In a disk drive, a head arm must be caught by a small magnet when it parks, and this part holds that magnet between two steel yokes 11.2 mm apart. Heights count from the lower yoke's face, positions from the drive's centre line and connector end. The magnet, 4 mm across and 3 high, sits at (-21.1, 32.4); a steel pin in the arm's tail passes 3.3 mm up. Two 2.5 mm stop pins run through at (-35.5, 49.1) and (-20.7, 28.1), and their rubber sleeves need a support at height 3. Each yoke also carries a magnet that drives the arm, 3.8 mm thick and reaching 29 mm from the arm's pivot. The upper yoke has a free corner at (-32.4, 29), just inside its edge from (-39.7, 39.5) to (-30.5, 22.8), that these magnets pull down with about 30 N. The tail sweeps out to 38 mm from the arm's pivot at (-3.3, 60.2), between heights 4 and 7. It gets as warm as 75 °C, and 2,000,000 are needed a year.

One moulding in PBT-GF30 can do all of this: it isn't magnetic, it keeps its stiffness when warm, and its flat underside can be glued to the lower yoke.

A wall follows the yokes' outer edge, outside the tail's sweep, and ties the features together. Two lugs, 3 mm thick, grow from it. They have 2.8 mm eyes for the stop pins and carry the sleeves. One also has a 4.06 mm seat that leaves the magnet flush, 0.3 mm under the passing pin.

At the free corner a post of 4 x 1.6 mm rises the full 11.2 mm. Its top keeps about 5 mm² after draft, but the upper yoke's slanting edge leaves one corner uncovered and bears on 4.5 mm², so 30 N is 6.7 MPa, low enough against creep. The wall stops 0.1 mm short, so that only the post touches the upper yoke. Four short ribs stand on the outside of the long side. All upright faces have 0.6° of draft, except the lugs.

The model, in CadQuery:

```python
"""Latch frame."""

from math import asin, copysign, cos, degrees, radians, sin, tan
import cadquery as cq


def polar(r, angle, about=(0, 0)):
    return (about[0] + r * cos(radians(angle)), about[1] + r * sin(radians(angle)))


PIVOT, ARM_ANGLE, SWING = (-3.3, 60.2), 50, (-17, 11)
COIL_Z, COIL_T, AIR_GAP = 14.2, 2.4, 0.6
STOPS = [(34, 199), (36.5, 241.5)]
BUMPER_D = 4
STOP_EYE_D = 2.8
TAIL_ANGLES = [a + s * degrees(asin(BUMPER_D / 2 / r)) - ARM_ANGLE - end for (r, a), s, end in zip(STOPS, (1, -1), SWING)]
STRIKER_R = 33
LATCH = (4, 3)
LATCH_LEAD = 3.1  # degrees past the inner stop, so that the magnet draws the tail onto it with about 14 N mm
STOP_PLACES = [polar(r, a, PIVOT) for r, a in STOPS]
LATCH_AT = polar(STRIKER_R, sum(TAIL_ANGLES) / 2 + ARM_ANGLE + SWING[1] + LATCH_LEAD, PIVOT)
MAGNET_T = 3.8
YOKE_T = 2.5
YOKE_SEAT = COIL_Z - AIR_GAP - MAGNET_T - YOKE_T
YOKE_Z = COIL_Z + COIL_T + AIR_GAP + MAGNET_T
YOKE_LEG = YOKE_Z - YOKE_SEAT - YOKE_T
FRAME = [(-41.4, 66.5, 0.6), (-41.4, 39.3, 4), (-30.6, 20.3, 5), (7.5, 20.3, 0.6), (7.5, 22.2, 0.6), (-29.5, 22.2, 3.2), (-39.9, 40.1, 2.2), (-39.9, 66.5, 0.6)]
FRAME_RIBS, FRAME_RIB, FRAME_LUG_T, FRAME_EYE_D = (-22, -10.5, -1.5, 4), (4.5, 2.4), 3, 6
FRAME_POST, FRAME_POST_SIZE = (-32.4, 29), (4, 1.6)  # the top yoke's third foot


def outline(corners, z=0):
    """A level wire at height z through (x, y, corner radius), anticlockwise."""
    face = cq.Face.makeFromWires(cq.Wire.makePolygon([cq.Vector(x, y, z) for x, y, _ in corners], close=True))
    for x, y, r in corners:
        corner = min(face.Vertices(), key=lambda v: (v.Center() - cq.Vector(x, y, z)).Length)
        face = face.fillet2D(r, [corner])
    return face.outerWire()


def inset(corners, by):
    """The same outline, smaller all round."""
    points = [cq.Vector(x, y, 0) for x, y, _ in corners]
    moved = []
    for p, q, s, (_, _, r) in zip(points[-1:] + points, points, points[1:] + points[:1], corners):
        a, b = (q - p).normalized(), (s - q).normalized()
        q = q + cq.Vector(-a.y - b.y, a.x + b.x, 0) * (by / (1 + a.dot(b)))
        moved.append((q.x, q.y, max(r - copysign(1, a.cross(b).z) * by, 0.2)))
    return moved


def drafted(corners, z, to, draft):
    """An outline at z, carried to another height with draft: it shrinks, or grows if the draft is negative."""
    ends = [outline(corners, z), outline(inset(corners, abs(to - z) * tan(radians(draft))), to)]
    return cq.Workplane(obj=cq.Solid.makeLoft(ends, True))


def oblong(x, y, w, h, r):
    return [(x + i * w / 2, y + j * h / 2, r) for i, j in ((-1, -1), (1, -1), (1, 1), (-1, 1))]


top = YOKE_LEG - 0.1
frame = drafted(FRAME, 0, top, 0.6)
for x in FRAME_RIBS:
    frame = frame.union(drafted(oblong(x, FRAME[2][1], *FRAME_RIB, 0.5), 0, top - 2, 0.6))
frame = frame.union(drafted(oblong(*FRAME_POST, *FRAME_POST_SIZE, 0.5), 0, YOKE_LEG, 0.6))

# eyes for the stop pins, and the magnet's seat
for (x, y), (u, v) in zip((*STOP_PLACES, LATCH_AT), ((-2.5, 0), (0, -4.5), (0, -8.5))):
    frame = frame.union(
        cq.Workplane("XY")
        .center(x + u / 2, y + v / 2)
        .slot2D(abs(u + v) + FRAME_EYE_D, FRAME_EYE_D, 90 if v else 0)
        .extrude(FRAME_LUG_T)
    )
frame = frame.cut(cq.Workplane("XY").pushPoints(STOP_PLACES).circle(STOP_EYE_D / 2).extrude(FRAME_LUG_T))
frame = frame.cut(cq.Workplane("XY").pushPoints([LATCH_AT]).circle(LATCH[0] / 2 + 0.03).extrude(FRAME_LUG_T))

result = frame
```
